Where a robot's cable trunk rises out of its turret along the swivel axis, it needs a fixed guard that keeps spatter and grit off it while it twists by 180° each way. The guard sits in a 119 mm bore that reaches 23 mm down from a ledge in the turret, with a lip seal just below; the seal runs on the cable tube, which is 110 mm outside, doesn't turn with the turret and ends 19 mm below the ledge; the trunk in its sleeve is 58 mm thick, and the clamp that ends its twist begins 291 mm above the ledge. A slit rubber grommet with a plug for a 114.3 mm bore closes the top, and a wall of the turret stands 75 mm from the axis and the flat side of the swivel motor 63 mm. The guard carries no load beyond knocks, and 400 are made each year.

Drawn steel tube, 120.65 mm outside and 114.3 mm inside, already has the grommet's bore and leaves 28 mm all round the trunk and 2 mm round the end of the cable tube. It also clears the turret's wall by about 15 mm, but the motor by only 2.7 mm, so the tube can't be much thicker. A 3.2 mm wall of mild steel takes a knock from a tool, and the part is simply sawn to length.

Only the foot is turned, to 119.09 mm over 22 mm, which ends it 1 mm above the seal. It presses into the 119 mm bore with 0.09 mm of interference, so it needs no screws and leaves no gap for grit. The step up to the full tube diameter lands on the ledge and sets the height.

Above the ledge the tube rises 257 mm. That ends it 34 mm short of the clamp, which leaves room for the grommet's rim and for fingers to push it in.

The model, in OpenSCAD:

```openscad
// Cable stack. It stands upright; z counts from the foot of the robot's base, and the turret's ledge is at z = 373.

$fn = 180;

LEAD_IN = 0.5;
GEAR_ROOM_TOP = 338;
TUBE_SEAL = [110, 130, 12];
STACK_D = 120.65;
STACK_BORE = 114.3;
STACK_TOP = 630;  // it guards the trunk from the cable tube up to 34 mm below the clamp
STACK_SEAT = 119;  // pressed into a milled seat
STACK_FOOT = GEAR_ROOM_TOP + TUBE_SEAL[2] + 1;
STACK_SHOULDER = 373;

// The half section, with every square outer corner broken.
module profile() {
    seat = (STACK_SEAT + 0.09) / 2;
    outside = STACK_D / 2;
    bore = STACK_BORE / 2;
    shoulder_lead = min(LEAD_IN, (outside - seat) / 3);  // a third of the narrow ledge

    polygon([
        [seat - LEAD_IN, STACK_FOOT],
        [seat, STACK_FOOT + LEAD_IN],
        [seat, STACK_SHOULDER],
        [outside - shoulder_lead, STACK_SHOULDER],
        [outside, STACK_SHOULDER + shoulder_lead],
        [outside, STACK_TOP - LEAD_IN],
        [outside - LEAD_IN, STACK_TOP],
        [bore + LEAD_IN, STACK_TOP],
        [bore, STACK_TOP - LEAD_IN],
        [bore, STACK_FOOT + LEAD_IN],
        [bore + LEAD_IN, STACK_FOOT]
    ]);
}

module stack() {
    rotate_extrude() profile();
}

stack();
```
